- Closes the electronics bay under a small robot's base, presses the board home and keeps the servo leads in. 25 a year.
- Datum: centre of the base's underside, z up into the base. The base stands on this face, so nothing may come below it.
- Bay: a triangle, sides 34.5 mm from the centre, its corners turned 7° clockwise, seen from above, from the three arms. In it stands an island: a 17 radius with three 6 radius lobes, 20.5 out towards the sides, their roots rounded to 3.2. A 10 mm groove runs under each arm to 108 out, centred 7.5 beside the arm's radius, on its clockwise side.
- Board: its lower face is 6.5 up. M3 screws go through it 45 out along each radius and 3 to the side away from the groove.
- Groove ends: M3 threads 103 out, in seats 3.3 up.
- On one side, the back, the power socket hangs to 1.5 up within 15 of the base's face (37.5 from centre); the tool and stop sockets hang to 1.7 within 8. Seen from above, the power and tool sockets are centred 19 and 3 clockwise of the side's middle, and the stop socket 12 anticlockwise; they are 9.9, 7.9 and 9.9 wide.
- Dry rooms; opened with a hex key.

At 25 a year, an outline with an island and three long fingers is a job for printing. PETG is tough enough for thin skins and insulates under the board.

The plate is 2 mm thick, 0.4 clear all round, and lies 0.5 inside the base, so only the base's metal bears on what it stands on. It prints with its outer face down and the posts upward, without support.

Three 7 mm posts rise 6 from the outer face and meet the board at 6.5, so the screws that hold the cover also clamp the board. Lower pads, 2.8 high, reach the seats at the groove ends. All six holes are countersunk for M3.

The tall sockets would touch a full plate, whose inner face lies 2.5 up. Recesses thin it to 0.6 under the power socket and 1.0 under the tool and stop sockets, which leaves gaps of 0.4 and 0.2. They are repeated on all three sides, so the cover fits any way round.

The part in CadQuery (millimetres):

```python
"""Bay cover. Its outer face is z = 0 here, and lies 0.5 above the base's underside when fitted."""

from math import hypot
import cadquery as cq

ARM_ANGLES = (-90, 30, 150)
ARM_W = 15
SIDE_DIST = 37.5
SIDE_SKEW = -7
MOUNT_PCD = 41
BAY_WALL = 3
BAY_CORNER = 3.2
CENTRE_BOSS_R, MOUNT_BOSS_R = 17, 6
GROOVE_W, GROOVE_START = 10, 55
PAD_AT = (45, 3)
PAD_Z = 7.5
SEAT_AT, SEAT_Z = (103, -ARM_W / 2), 3.3
PORTS = {"inlet": (-19, 15), "tool": (-3, 11), "stop": (12, 13), "usb": (28, 12)}  # place along the board's back edge, width
BOARD_T = 1.0
COVER_T, COVER_SKIN, COVER_GAP, POST_D = 2, 0.6, 0.4, 7
RECESSES = {"inlet": (15, COVER_SKIN), "tool": (8, 1), "stop": (8, 1)}  # under the tall sockets: length from the base's back face, floor
COVER_SINK = 0.5  # only the base's metal bears on what it stands on
M3_CLEAR = 3.4
CSK_D = 6.72


def turned(angle, x, y):
    """The place x, y, turned about the centre."""
    return cq.Location((0, 0, 0), (0, 0, 1), angle) * cq.Location((x, y, 0))


PADS = [turned(a, *PAD_AT).toTuple()[0][:2] for a in ARM_ANGLES]
SEATS = [turned(a, *SEAT_AT).toTuple()[0][:2] for a in ARM_ANGLES]


def boss(gap=0):
    """The island in the bay, larger by the gap all round."""
    return (
        cq.Workplane("XY")
        .circle(CENTRE_BOSS_R + gap)
        .extrude(COVER_T)
        .polarArray(MOUNT_PCD / 2, 0, 360, 3)
        .circle(MOUNT_BOSS_R + gap)
        .extrude(COVER_T)
        .edges("|Z")
        .filter(lambda e: abs(hypot(e.Center().x, e.Center().y) - CENTRE_BOSS_R - gap) < 0.01)
        .fillet(BAY_CORNER - gap)
        .rotate((0, 0, 0), (0, 0, 1), ARM_ANGLES[0] + 180 + SIDE_SKEW)
    )


# The bay with a groove along each arm
groove_end = SEAT_AT[0] + GROOVE_W / 2
grooves = (
    cq.Workplane("XY")
    .pushPoints([turned(a, (GROOVE_START + groove_end) / 2, -ARM_W / 2) for a in ARM_ANGLES])
    .slot2D(groove_end - GROOVE_START - 2 * COVER_GAP, GROOVE_W - 2 * COVER_GAP)
    .extrude(COVER_T)
)
cover = (
    cq.Workplane("XY")
    .polygon(3, 4 * (SIDE_DIST - BAY_WALL - COVER_GAP))
    .extrude(COVER_T)
    .rotate((0, 0, 0), (0, 0, 1), ARM_ANGLES[0] + SIDE_SKEW)
    .union(grooves)
    .cut(boss(COVER_GAP))
)

for name, (length, floor) in RECESSES.items():  # on all three sides, so that the cover fits any way round
    x, width = PORTS[name]
    cover = cover.cut(
        cq.Workplane("XY", origin=(0, 0, floor))
        .pushPoints([turned(a + SIDE_SKEW, -x, SIDE_DIST) for a in (0, 120, 240)])
        .rect(width, 2 * length)
        .extrude(COVER_T)
    )

pads = cq.Workplane("XY").pushPoints(PADS).circle(POST_D / 2).extrude(PAD_Z - BOARD_T - COVER_SINK)
seats = cq.Workplane("XY").pushPoints(SEATS).circle(GROOVE_W / 2 - COVER_GAP).extrude(SEAT_Z - COVER_SINK)
cover = cover.union(pads).union(seats)

# seen from below, y is reversed
result = (
    cover.faces("<Z")
    .workplane(origin=(0, 0, 0))
    .pushPoints([(x, -y) for x, y in PADS + SEATS])
    .cskHole(M3_CLEAR, CSK_D, 90)
)
```
